The small loudspeaker in a toy robot has to be held down on its seat so that it neither buzzes nor jumps out in a fall. It is 23 mm across and sits on a foam ring 1 mm thick, which should be squeezed by about 0.3 mm; then the back of its steel rim, flat for 1.9 mm from the edge, is 1.2 mm above the seat and its magnet's back 4.7 mm. Two posts for 2.3 mm screws end 5.0 mm above the seat, 15.5 mm to each side of the speaker's centre and 1 mm ahead of it. Plan for 50,000 a year.

Pressing on the magnet would load the basket, so the force should go into the rim. I use a flat bar across the back, 6 mm wide and 1.5 mm thick, screwed to both posts, with two feet that reach down to the rim.

The posts end 5.0 mm above the seat and the squeezed rim lies at 1.2 mm, so the feet are 3.8 mm long. The bar lands on the posts when the foam is squeezed by 0.3 mm, whatever the screwdriver does. It then passes 0.3 mm above the magnet.

Each foot is 1 by 3.5 mm and stands 10.5 mm from the middle, which keeps it on the rim and off the basket's slope even with the posts set 1 mm ahead. It is a plain ABS moulding with straight draw, and the bar is the same from either end.

CAD program (build123d, mm):

```python
"""Speaker strap. About the middle of its underside; two feet press on the speaker's rim."""

import math
from build123d import *

WALL = 1.5  # shells
DRAFT = 1
SIDES = (1, -1)  # left, right
CLEAR = 2.5
SPEAKER_Y, SPEAKER_Z, SPEAKER_SQUEEZE, STRAP_Z = -36.9, 12.5, 0.3, 17.5  # the strap squeezes the foam gasket by 30%
STRAP_SCREWS = [(s * 15.5, SPEAKER_Y - 1) for s in SIDES]
SPEAKER_D = 23  # outside diameter
SPEAKER_RIM_H = 1  # gasket thickness


def taper(length, angle=DRAFT):
    return abs(length) * math.tan(math.radians(angle))


def belt(circles, grow=0):
    """The outline of a belt laid anticlockwise round circles (x, y, radius); a negative radius is a hollow corner."""
    circles = [(Vector(x, y), r + grow) for x, y, r in circles]
    normals = []
    for (a, ra), (b, rb) in zip(circles, circles[1:] + circles[:1]):
        normals.append(math.atan2(b.Y - a.Y, b.X - a.X) - math.acos((ra - rb) / (b - a).length))
    point = lambda k, angle: circles[k][0] + Vector(math.cos(angle), math.sin(angle)) * circles[k][1]
    edges = []
    for k, leave in enumerate(normals):
        arrive = normals[k - 1]
        sweep = (leave - arrive) % math.tau - (math.tau if circles[k][1] < 0 else 0)
        edges.append(Edge.make_three_point_arc(point(k, arrive), point(k, arrive + sweep / 2), point(k, leave)))
        edges.append(Edge.make_line(point(k, leave), point((k + 1) % len(circles), leave)))
    return Wire(edges)


def belted(circles, z0, z1, grow0=0, grow1=0):
    """A solid from z0 to z1 with a belt's outline, grown at each end by so much."""
    return Solid.make_loft([Pos(0, 0, z0) * belt(circles, grow0), Pos(0, 0, z1) * belt(circles, grow1)], ruled=True)


def rods(places, z0, z1, d):
    """Plain cylinders from z0 to z1."""
    return [Solid.make_cylinder(d / 2, abs(z1 - z0), Plane((x, y, min(z0, z1)))) for x, y, *_ in places]


def slab(x, y, wide, long, root, tip, angle=DRAFT):
    """A block that tapers from root to wide x long at tip."""
    more = 2 * taper(tip - root, angle)
    return Solid.make_loft([Wire.make_rect(wide + m, long + m, Plane((x, y, z))) for z, m in ((root, more), (tip, 0))], ruled=True) if angle else Solid.make_box(wide, long, abs(tip - root), Plane((x - wide / 2, y - long / 2, min(root, tip))))


def stadium(half, y, r):
    return [(-half, y, r), (half, y, r)]


ends = [(x, 0) for x, _ in STRAP_SCREWS]
with BuildPart() as strap:
    add(belted(stadium(ends[0][0], 0, 3), 0, WALL))
    add([slab(s * (SPEAKER_D / 2 - 1), 0, 1, 3.5, 0, SPEAKER_Z - SPEAKER_SQUEEZE + SPEAKER_RIM_H + 0.5 - STRAP_Z, 1) for s in SIDES])
    add(rods(ends, 0, WALL, CLEAR), mode=Mode.SUBTRACT)

result = strap.part
```
